A wheeled laboratory machine of 56 kg stands on four swivel casters under a floor of 2 mm sheet steel. This part sits between each caster and the floor, and keeps the floor from buckling when a wheel hits a door sill.

- The caster has an M12 stem. Its shoulder is a hexagon 19 mm across flats, and the stem reaches 24 mm above that shoulder.
- Above the floor comes a lock nut 14.4 mm high; at least one full thread of 1.75 mm must show.
- The floor's hole is 12.5 mm.
- Worst load: 300 N upward at the wheel, 24 mm off the stem's axis, in any direction.
- The floor's nearest edge is 29 mm from the stem's axis.
- Floors are mopped, so the underside gets wet.
- 1,200 a year.

The wheel pushes off-centre, so the floor sees 300 × 24 = 7,200 N mm as well as the load. Across the caster's 19 mm hexagon that is a couple of about 380 N on thin sheet. Across a 50 mm square it drops to 144 N.

The load can come from any direction as the caster swivels, hence a square with the hole in its middle. Half of 50 is 25, inside the 29 mm to the floor's edge.

Thickness is 4 mm. That gives eight times the bending stiffness of the 2 mm floor, and the stem still shows 24 − 4 − 2 − 14.4 = 3.6 mm, two threads, above its nut.

It is a flat S235 blank, laser-cut with its 12.5 mm hole and 5 mm corners, welded under the floor and powder coated with it against the wet.

The model, in FreeCAD:

```python
"""Caster pad."""

import FreeCAD as App
import Part
from FreeCAD import Vector

HEAVY = 4

caster_pad = Part.makeBox(50, 50, HEAVY, Vector(-25, -25, -HEAVY))
corners = [e for e in caster_pad.Edges if e.BoundBox.ZLength > HEAVY / 2]
caster_pad = caster_pad.makeFillet(5, corners)
caster_pad = caster_pad.cut(Part.makeCylinder(6.25, HEAVY + 2, Vector(0, 0, -HEAVY - 1)))

result = caster_pad
Part.show(result)
```
